The servo that tilts a small robot's legs lies on its side between them, output to the front. Its case must be kept from turning. This part runs under the case, from its lower mounting ear to a post behind.

Datum: the ear's rear face, on the servo's centre line.
- The ear is 2.5 mm thick. Its 2.1 mm hole is 2.5 mm below the case. This joint must come apart.
- The case is 12.2 mm wide and reaches 15.9 mm back.
- The post's front face is 21.7 mm back. It is 3 mm thick, with a 6.2 mm square opening centred 3 mm below the case. This joint may be permanent.
- The legs' inner faces come as close as 6.45 mm to the centre line on both sides.
- Torque: 0.15 N m at stall.
- One per robot, 50 a year.

The opening's centre is 3 mm below the case, so a 6 mm sheet fills the space exactly: it lies against the case and runs straight into the post. I use acrylic, laser cut in one pass with no drilling.

At the ear end, a T-slot takes an M2 screw and its nut. The nut's pocket is 4.1 mm wide, so the nut can't turn, and the servo can be unscrewed later. The slot is 7 mm long, enough for an 8 mm screw after the 2.5 mm ear.

The strut is 12 mm wide, which leaves 0.45 mm to the legs at their closest. Its shoulder meets the post at 21.7 mm, and a 6 mm wide tenon goes on for the post's 3 mm, to be cemented.

The tenon is the smallest whole section. At stall it twists with 150 / (0.208 × 6³) = 3.3 MPa, which acrylic carries easily.

The part in FreeCAD (millimetres):

```python
"""Servo strut. It stands on the hip servo's lower ear, lies against the case, and ends in a tenon.

Drawn flat: y runs back from the ear's rear face, x = 0 is the servo's centre line, and the top face, z = 6, lies against the case.
"""

import FreeCAD as App
import Part
from FreeCAD import Vector

THIN, THICK = 3, 6
M2_HOLE = 2.2
END_PLAY = 0.1  # between a leg and the links that join the legs, front and rear
SERVO_L = 22.8
HORN_FACE = 17  # the servo horn's outer face, in front of the ear's rear face
NUT_SLOT_AT = 2.4
NUT_SLOT = (4.1, 1.8)
SHORT_SLOT_L = 7  # the T-slot's length
UPRIGHT_GAP = 0.1  # between a leg's own servo and the 6 mm uprights at its two ends
STRUT_W = 12
CENTRE_GAP = 0.5  # between the rear links and the post behind them
STRUT_L = SERVO_L + 2 * (UPRIGHT_GAP + THICK + END_PLAY) + THIN + CENTRE_GAP - HORN_FACE  # from the ear to the shoulder


def standing_box(width, length, y=0):
    """A box THICK high, centred on x = 0, that runs back from y."""
    return Part.makeBox(width, length, THICK, Vector(-width / 2, y, 0))


def t_slot(length):
    """For an ear screw and its nut, in an end that stands on y = 0."""
    return standing_box(M2_HOLE, length).fuse(standing_box(*NUT_SLOT, y=NUT_SLOT_AT))


slot = t_slot(SHORT_SLOT_L)
strut = standing_box(STRUT_W, STRUT_L)
strut = strut.fuse(standing_box(THICK, STRUT_L + THIN))
strut = strut.cut(slot).removeSplitter()

result = strut
Part.show(result)
```
